For transport, a hand-operated pin must hold a tilting shaft at any of four positions 90 degrees apart, and this part on the shaft's end receives it. The shaft ends in a 40 mm face with a 16 mm bore, four M4 threads on a 30 mm circle and, midway between two of them, a 6 mm dowel that stands 6 mm out at 14 mm radius and faces the pin at one of the four positions; the pin, 9.96 mm in diameter, moves radially 16 mm beyond that face, and its tip travels from 27 mm to 15 mm from the shaft's axis. It must hold 18.6 N m, allow 0.5 mm of axial error either way, and survive frequent use indoors without rust, at 40 a year.

The pin strikes and rubs here at every use, so the hub is 420 stainless, turned from bar, then hardened and tempered tough.

It is 48 mm in diameter, which leaves 3 mm to the withdrawn tip and 9 mm of engagement. Four slots, 10 mm deep, leave 1 mm beyond the engaged tip. Each is 10.2 mm wide, close on the pin, but 11.6 mm long along the shaft. That gives 0.8 mm either way for axial error.

A 15.98 mm pilot centres the hub. The dowel stands in a radial slot, 6.05 x 7 mm, so it sets only the angle and does not fight the pilot. At 18.6 N m it would carry 1,330 N by itself, or 47 MPa in shear.

Four M4 screws lie between the slots, with counterbored heads. The hub is 24 mm long, which leaves 2.2 mm of metal between each slot and its outer face.

The model, in FreeCAD:

```python
"""Lock hub."""

import math
import FreeCAD as App
import Part
from FreeCAD import Vector

INNER_X, HEAD_X = 170, 284  # along the tilt axis, from the machine's middle to the inner and outer faces of the frame that carries the shaft
FIT = 0.02
CAP_Z = -8
STATION_X = INNER_X - CAP_Z
DOWEL_D = 6
DOWEL_SLOT_W, DOWEL_SLOT_L = DOWEL_D + 0.05, DOWEL_D + 1  # a pilot centres, and its dowel stands in a radial slot and sets only the angle
HEAD_Z = HEAD_X - STATION_X
RIGHT_DRUM_L = 48
RIGHT_END = HEAD_Z + RIGHT_DRUM_L
STUB_D = 40
PIN_Y = -17
TIP_D = 10
LOCK_HUB_D, LOCK_HUB_L, LOCK_HUB_PCD, LOCK_HOLE_DEEP = 48, 24, 30, 10
LOCK_HUB_Z = RIGHT_END + 1
STUB_BORE, STUB_PILOT, SHORT_DOWEL_L = 16, 4, 12
STOW_W, STOW_L = TIP_D + 0.2, TIP_D + 1.6  # the hub's slots are close across, and long for the tolerances along the tilt axis
CLEAR = {2.5: 2.9, 3: 3.4, 4: 4.5, 5: 5.5, 6: 6.6, 8: 9}
CBORE = {3: 6.5, 4: 8, 5: 10, 6: 11, 8: 15}


def slot(length, width, depth):
    """A round-ended slot along x, centred on the origin, from z = 0 up to depth."""
    r = width / 2
    h = length / 2 - r
    outline = Part.Wire([
        Part.LineSegment(Vector(-h, -r, 0), Vector(h, -r, 0)).toShape(),
        Part.Arc(Vector(h, -r, 0), Vector(h + r, 0, 0), Vector(h, r, 0)).toShape(),
        Part.LineSegment(Vector(h, r, 0), Vector(-h, r, 0)).toShape(),
        Part.Arc(Vector(-h, r, 0), Vector(-h - r, 0, 0), Vector(-h, -r, 0)).toShape(),
    ])
    return Part.Face(outline).extrude(Vector(0, 0, depth))


def polar(r, angle):
    return (r * math.cos(math.radians(angle)), r * math.sin(math.radians(angle)))


def circle_of(pcd, count, start=0):
    return [polar(pcd / 2, start + k * 360 / count) for k in range(count)]


def turn(section):
    """Revolves a section of (radius, z) points about z."""
    points = [Vector(r, 0, z) for r, z in section]
    face = Part.Face(Part.makePolygon(points + points[:1]))
    return face.revolve(Vector(0, 0, 0), Vector(0, 0, 1), 360)


LOCK_HUB_BOLTS = circle_of(LOCK_HUB_PCD, 4, 45)
LOCK_HUB_DOWEL = Vector((STUB_D + STUB_BORE) / 4, 0, 0)
PILOT_R, HUB_R = (STUB_BORE - FIT) / 2, LOCK_HUB_D / 2
EDGE, TOP_EDGE = 0.5, 1
LOCK_HUB_SECTION = [
    (0, -STUB_PILOT),
    (PILOT_R - EDGE, -STUB_PILOT),
    (PILOT_R, -STUB_PILOT + EDGE),
    (PILOT_R, 0),
    (HUB_R - EDGE, 0),
    (HUB_R, EDGE),
    (HUB_R, LOCK_HUB_L - TOP_EDGE),
    (HUB_R - TOP_EDGE, LOCK_HUB_L),
    (0, LOCK_HUB_L),
]
LOCK_HUB_SUNK = 4.4
LOCK_HUB_SLOT_DEEP = SHORT_DOWEL_L / 2 + 0.5
STOW_Z = RIGHT_END - PIN_Y - LOCK_HUB_Z

hub = turn(LOCK_HUB_SECTION)

cuts = []
for a in (0, 90, 180, 270):
    stow = slot(STOW_L, STOW_W, LOCK_HOLE_DEEP)
    stow.rotate(Vector(0, 0, 0), Vector(0, 1, 0), -90)  # long along z, and cut inwards
    stow.translate(Vector(HUB_R, 0, STOW_Z))
    stow.rotate(Vector(0, 0, 0), Vector(0, 0, 1), a)
    cuts.append(stow)

cuts.append(slot(DOWEL_SLOT_L, DOWEL_SLOT_W, LOCK_HUB_SLOT_DEEP).translated(LOCK_HUB_DOWEL))

for x, y in LOCK_HUB_BOLTS:
    cuts.append(Part.makeCylinder(CLEAR[4] / 2, LOCK_HUB_L, Vector(x, y, 0)))
    cuts.append(Part.makeCylinder(CBORE[4] / 2, LOCK_HUB_SUNK, Vector(x, y, LOCK_HUB_L - LOCK_HUB_SUNK)))

result = hub.cut(cuts)
Part.show(result)
```
